Right half of the gearbox in a toy snake's head. It is loaded alone, then closed by hand on the loaded left half. x from the snout, y outward from the joint, z from the floor, in mm.
- Wheel sleeve, 3.18 across, at x 30, z 10.5, runs out to y 13.1. Stalled torque 12 mN m.
- Gear pins, 1.0 thick, knurled for 1.3 at their outer ends, which lie at y 10.1: 5 long at (36.2, 10.5), 9.5 long at (41.3, 14.1). Their gears end at y 8.5 and 7.0.
- Motor 6 x 12: axis at y 3.05, rising 30° forward from the second pin, face 6.1 from it. Its two 0.8 leads go up through the roof at x 24.3, y 1.85 and 4.25.
- Three left-hand pins, 1.0 thick, end at y -0.6, their gears at y -2.5: (25.6, 16.1), (22.6, 19.8), (17.7, 22.1).
- Tongue's crank, held between the halves: axis in the joint, leaning 20° rearward from upright. Its journal, 2.6 across and 1.3 long, is centred at (16.3, 18.1), between a 7.6 disc below and an 8.8 gear above.
- Left half: 1.5 pegs, 3 long, at (19.5, 27.3), (48.9, 14); 1.4 x 5 screws at (10.8, 24.6), (45.5, 6.7).
- Circuit board: underside z 29.2, 1.7 hole at x 16.1, y 6.9.
- Tyre from y 10.6.
- 200,000 yearly.

Closing by hand only works if nothing is loose, so this half keeps its own pins, gears and motor. It is an ABS box with 1.1 mm walls, open toward the joint, and the bosses and ribs inside it point that way. An open-and-shut mould makes it.

The two gear pins are pressed in from outside through 0.99 mm holes. Bosses stop their gears at y 8.6 and 7.05. The motor is pushed into three ribs bored to 5.9 mm, between end stops. The wheel's sleeve turns in a 3.3 mm hole, which a boss carries out to y 13 for a long bearing.

Three slim bosses reach 2.4 mm past the joint to catch the free ends of the left half's pins, with flared mouths. The peg sockets are 3.2 mm deep, so the pegs find them before the pins meet their bosses.

The outer wall ends at y 10.1, 0.5 mm short of the tyre. A peg and a rest on the roof carry the board.

The model, in CadQuery:

```python
"""Gearbox right."""

import math
import cadquery as cq

DRAFT = 1
SNUG = 0.15  # play of a peg, a small journal or a glued seat
PRESS = 0.1  # interference of a moulded seat; each such part is also trapped
RIB = 1
BOARD_THICK = 0.8
PEG = 1.5
MAIN_BOARD_Z = 29.2  # underside of the circuit board
BOARD_PEG = (16.1, 6.9)
BOARD_REST = (26.2, 5.5, 7.6)  # x of the rear rest's front, and its inner and outer y
AXLE_X = 30
TYRE = 21
SMALL_SCREW = (1.4, 5)
LEAD_IN = 0.3
MODULE = 0.3
PINION_TEETH = 9
CROWN_TEETH = 30
WHEEL_TEETH = 32
IDLER_TEETH = 16
TONGUE_WHEEL_TEETH = 20
TONGUE_PINION_TEETH = 12
TONGUE_CROWN_TEETH = 24
SHIFTS = {PINION_TEETH: 0.4, TONGUE_PINION_TEETH: 0.3}
CROWN_FACE = 0.8
GEAR_WEB = 1.1
GEAR_FACE = 1
GEAR_HUB = 3
END_PLAY = 0.1
PIN = 1
MESH_IN = 0.05  # centres are this much closer: the tooth force takes up the bores' play
CROWN_PLAY = 0.05  # end play of a crown gear, whose teeth stand as much deeper in their pinion
PIN_PRESS = 0.01  # interference of a gear pin, beside the knurl at its outer end
PIN_BOSS = (2.4, 0.4)  # how far the right half's bosses reach over the middle to take the tongue's pins, and their lead-in
JOURNAL = 3.3
MOTOR_D = 6
MOTOR_L = 12
MOTOR_Y = 3.05
MOTOR_SLOPE = 30
MOTOR_FRONT = 6.1  # from the crown gear's pin
FIRST_PLANE = 6.1
CASE_Y = 9  # half the gearbox's inner width
CASE_WALL = 1.1
CASE_TOP = 25.8  # inside
GEAR_ROOM = 0.3
GEAR_END = 8.5
CROWN_END = FIRST_PLANE + GEAR_FACE - END_PLAY
CROWN_BEARING = 35  # degrees from the middle gear to the crown gear
IDLER_BEARING = 128  # degrees from the axle to the first idler
SADDLES = ((7, -2), (11.2, -4), (16.4, -1.5))  # along the motor from the crown gear's pin, and how far they reach under its axis
CASE_SCREWS = ((10.8, 24.6), (45.5, 6.7))
CASE_EAR = 3.6
CASE_PEGS = ((19.5, 27.3), (48.9, 14))
CASE_PEG = 3.2  # depth of the sockets for the left half's long pegs, which enter before its pins meet their bosses
BEARING_END = 13
LEAD_X = 24.3
TONGUE_SLOPE = 20
CRANK_AHEAD = 15.5  # of the axle, along the tongue
CRANK_JOURNAL = 2.6
NOSE_FLOOR = 1.9  # underside of the gearbox's nose over the tongue's plane
CRANK_SHOULDER = NOSE_FLOOR + CASE_WALL + END_PLAY
TONGUE_GEAR_BACK = CRANK_SHOULDER + 0.2
TONGUE_PITCH_PLANE = TONGUE_GEAR_BACK + GEAR_WEB + 1.25 * MODULE


def taper(plane, d, z0, z1, draft=DRAFT / 2):
    """A boss, peg or cored hole on the plane: d across at z0, and narrowing by the draft toward z1."""
    tip = d / 2 - abs(z1 - z0) * math.tan(math.radians(draft))
    cone = cq.Solid.makeCone(d / 2, tip, abs(z1 - z0), plane.toWorldCoords((0, 0, z0)), plane.zDir * (z1 - z0))
    return cq.Workplane(obj=cone)


def bore(plane, d, z0, z1):
    """A short parallel hole or pin on the plane."""
    return cq.Workplane(plane).workplane(offset=z0).circle(d / 2).extrude(z1 - z0)


def block(plane, x0, x1, y0, y1, z0, z1, draft=0):
    """A rib, pad or window on the plane; with a draft it narrows from z0 toward z1."""
    lean = abs(z1 - z0) * math.tan(math.radians(draft))
    return (
        cq.Workplane(plane)
        .workplane(offset=z0)
        .center((x0 + x1) / 2, (y0 + y1) / 2)
        .rect(x1 - x0, y1 - y0)
        .workplane(offset=z1 - z0)
        .rect(x1 - x0 - 2 * lean, y1 - y0 - 2 * lean)
        .loft(ruled=True)
    )


def peg(plane, z0, z1):
    """A locating peg on the plane, with a lead-in at z1."""
    start = z1 - math.copysign(LEAD_IN, z1 - z0)
    return bore(plane, PEG, z0, start).union(taper(plane, PEG, start, z1, draft=45))


def socket(plane, d, z0, z1, lead_in=LEAD_IN):
    """A hole on the plane, with a lead-in at z0."""
    start = z0 + math.copysign(lead_in, z1 - z0)
    return bore(plane, d, start, z1).union(taper(plane, d + 2 * lead_in, z0, start, draft=45))


def across(x, z):
    """A plane on the middle plane at x, z, whose normal points outward."""
    return cq.Plane((x, 0, z), (1, 0, 0), (0, 1, 0))


def toward(degrees):
    """A direction in the side view, from the tail's (0) toward up (90)."""
    return cq.Vector(math.cos(math.radians(degrees)), 0, math.sin(math.radians(degrees)))


AXLE_AT = cq.Vector(AXLE_X, 0, TYRE / 2)
TONGUE_PLANE = cq.Plane(AXLE_AT, toward(-TONGUE_SLOPE), toward(90 - TONGUE_SLOPE))


def pitch_radius(teeth):
    """Pinions are shifted, so this is where a gear rolls on its mate."""
    return MODULE * (teeth / 2 + SHIFTS.get(teeth, 0))


def bearing(start, end):
    return math.degrees(math.atan2((end - start).z, (end - start).x))


def centres(teeth, mate):
    return pitch_radius(teeth) + pitch_radius(mate) - MESH_IN


def idler_between(first, last):
    """The pin of the second idler, above the line between the gears that it joins."""
    near, far, span = centres(IDLER_TEETH, IDLER_TEETH), centres(IDLER_TEETH, TONGUE_WHEEL_TEETH), (last - first).Length
    return first + toward(bearing(first, last) - math.degrees(math.acos((near**2 + span**2 - far**2) / (2 * near * span)))) * near


MIDDLE_AT = AXLE_AT + toward(0) * centres(WHEEL_TEETH, PINION_TEETH)
CROWN_AT = MIDDLE_AT + toward(CROWN_BEARING) * centres(WHEEL_TEETH, PINION_TEETH)
TONGUE_PINION_AT = TONGUE_PLANE.toWorldCoords((-CRANK_AHEAD, 0, TONGUE_PITCH_PLANE + pitch_radius(TONGUE_PINION_TEETH)))
IDLER_AT = [AXLE_AT + toward(IDLER_BEARING) * centres(WHEEL_TEETH, IDLER_TEETH)]
IDLER_AT.append(idler_between(IDLER_AT[0], TONGUE_PINION_AT))


def on_motor(along, above):
    """A point in the side view, along the motors' axis from the crown gears' pin, and above it."""
    return CROWN_AT + toward(180 - MOTOR_SLOPE) * along + toward(90 - MOTOR_SLOPE) * above


def case_outline():
    """The gearbox's inside in the side view, from under its nose, over the top, to its chin."""
    nose_x, floor = -CRANK_AHEAD - pitch_radius(TONGUE_CROWN_TEETH) - CROWN_FACE - GEAR_ROOM, NOSE_FLOOR + CASE_WALL
    front, chin = (TONGUE_PLANE.toWorldCoords((x, 0, floor)) for x in (nose_x, -9.5))
    shoulder = on_motor(MOTOR_FRONT, MOTOR_D / 2 + 0.1)
    rear = CROWN_AT.x + pitch_radius(CROWN_TEETH) + CROWN_FACE + GEAR_ROOM
    keel = AXLE_AT.z - pitch_radius(WHEEL_TEETH) - MODULE - GEAR_ROOM
    return [
        front,
        front + toward(90 - TONGUE_SLOPE) * ((CASE_TOP - front.z) / math.cos(math.radians(TONGUE_SLOPE))),
        shoulder + toward(180 - MOTOR_SLOPE) * ((CASE_TOP - shoulder.z) / math.sin(math.radians(MOTOR_SLOPE))),
        shoulder,
        cq.Vector(CROWN_AT.x + 2.4, 0, shoulder.z),
        cq.Vector(rear, 0, CROWN_AT.z + 2.4),
        cq.Vector(rear, 0, CROWN_AT.z - 2.8),
        cq.Vector(MIDDLE_AT.x + 3, 0, keel),
        cq.Vector(AXLE_X - 2.4, 0, keel),
        cq.Vector(AXLE_X - 5.5, 0, AXLE_AT.z - 2.1),
        chin,
    ]


CASE_OUTLINE = case_outline()


def case_wire(grow, y=0):
    outline = cq.Wire.makePolygon(CASE_OUTLINE, close=True)
    return outline.offset2D(grow, "intersection")[0].translate(cq.Vector(0, y, 0))


def case_body(grow, depth):
    """From the middle plane outward, with its draft."""
    lean = depth * math.tan(math.radians(0.6))
    return cq.Workplane(obj=cq.Solid.makeLoft([case_wire(grow), case_wire(grow - lean, depth)], True))


def case_ear(x, z, lean, reach, depth):
    """A lug on the joint face, which reaches toward the case."""
    r = CASE_EAR / 2
    return (
        cq.Workplane(cq.Plane((x, 0, z), toward(lean), (0, 1, 0)))
        .moveTo(0, r)
        .threePointArc((-r, 0), (0, -r))
        .lineTo(reach, -r)
        .lineTo(reach, r)
        .close()
        .extrude(depth, taper=DRAFT)
    )


outside, tongue_pins, roof = CASE_Y + CASE_WALL, [*IDLER_AT, TONGUE_PINION_AT], CASE_TOP + CASE_WALL
motor_plane = cq.Plane(CROWN_AT, toward(180 - MOTOR_SLOPE), (0, 1, 0))  # its y is above the axis
rear, mouth, (reach, lead_in) = MOTOR_FRONT + MOTOR_L, MOTOR_Y - 1.5, PIN_BOSS


def at(point):
    return across(point.x, point.z)


part = case_body(CASE_WALL, outside).cut(case_body(0.05, CASE_Y))

# saddles and end stops for the motor, with a lead-in
for along, under in SADDLES:
    part = part.union(block(motor_plane, along - 0.05, along + RIB + 0.1, under, MOTOR_D / 2 + 0.6, CASE_Y + 0.5, mouth, draft=DRAFT / 2))
part = (
    part
    .union(block(motor_plane, MOTOR_FRONT - RIB - 0.1, MOTOR_FRONT + 0.05, 2.2, MOTOR_D / 2 + 0.6, CASE_Y + 0.5, mouth, draft=DRAFT / 2))
    .union(block(motor_plane, rear - 0.05, rear + RIB + 0.1, 1.5, MOTOR_D / 2 + 0.1, CASE_Y + 0.5, mouth, draft=DRAFT / 2))
    .cut(block(motor_plane, MOTOR_FRONT - LEAD_IN, rear + LEAD_IN, -(MOTOR_D / 2 + LEAD_IN), MOTOR_D / 2, mouth, mouth + 3 * LEAD_IN, draft=25))
)
motor = (
    cq.Workplane(cq.Plane(on_motor(MOTOR_FRONT + 0.05, 0), (0, 1, 0), toward(180 - MOTOR_SLOPE)))
    .center(MOTOR_Y + PRESS / 2 - 5, 0)  # the can bottoms with its axis at MOTOR_Y
    .slot2D(10 + MOTOR_D - PRESS, MOTOR_D - PRESS)
    .extrude(MOTOR_L - 0.1)
)
part = part.cut(motor)

part = (
    part
    .union(taper(at(AXLE_AT), JOURNAL + 2 * CASE_WALL, outside, BEARING_END))
    .cut(bore(at(AXLE_AT), JOURNAL, 0, BEARING_END))
    .union(taper(at(CROWN_AT), GEAR_HUB, CASE_Y, CROWN_END + 3 * END_PLAY))
    .union(bore(at(CROWN_AT), 2 * PIN + 0.1, CROWN_END + CROWN_PLAY, CASE_Y))
    .union(bore(at(MIDDLE_AT), GEAR_HUB, GEAR_END + END_PLAY, CASE_Y))
)
for point in tongue_pins:
    part = part.union(taper(at(point), GEAR_HUB + 0.1, CASE_Y, -reach))
    part = part.cut(socket(at(point), PIN + END_PLAY, -reach, 0.4, lead_in))
for point in (CROWN_AT, MIDDLE_AT):  # the pins are pressed in from outside
    part = part.cut(socket(at(point), PIN - PIN_PRESS, outside, 0, LEAD_IN / 2))
part = part.cut(cq.Workplane(TONGUE_PLANE).center(-CRANK_AHEAD, 0).circle((CRANK_JOURNAL + SNUG) / 2).extrude(CRANK_SHOULDER))

# The main board lies on a rib with a peg, and on a rear rest that lets the motors' leads pass
(peg_x, peg_y), (rest_x, inner, outer) = BOARD_PEG, BOARD_REST
part = (
    part
    .union(block("XY", peg_x - PEG / 2 - 0.1, peg_x + PEG / 2 + 0.1, 0, peg_y + PEG, roof - 0.6, MAIN_BOARD_Z))
    .union(peg(cq.Plane.XY(origin=(peg_x, peg_y, 0)), MAIN_BOARD_Z, MAIN_BOARD_Z + BOARD_THICK + 2 * LEAD_IN))
    .union(block("XY", rest_x, rest_x + RIB, 0, outer, roof - 0.6, roof + 0.1))
    .union(block("XY", rest_x, rest_x + RIB, inner, outer, roof, MAIN_BOARD_Z))
)
leads = (  # way out for the motor's leads
    cq.Workplane("XY", origin=(LEAD_X, 0, CASE_TOP - 0.1))
    .box(1.8, 2 * (MOTOR_Y + 2.2), CASE_WALL + 0.3, centered=(True, True, False))
    .edges("|Z")
    .fillet(0.5)
)
part = part.cut(leads)

for (x, z), lean in zip(CASE_SCREWS, (-TONGUE_SLOPE, 129)):
    depth = SMALL_SCREW[1] - 0.4
    part = part.union(case_ear(x, z, lean, 2.1, depth)).cut(bore(across(x, z), 0.8 * SMALL_SCREW[0], 0, depth))
for (x, z), lean in zip(CASE_PEGS, (-90, 180)):
    part = part.union(case_ear(x, z, lean, 1.3, CASE_PEG)).cut(socket(across(x, z), PEG + END_PLAY, 0, CASE_PEG))

result = part
```
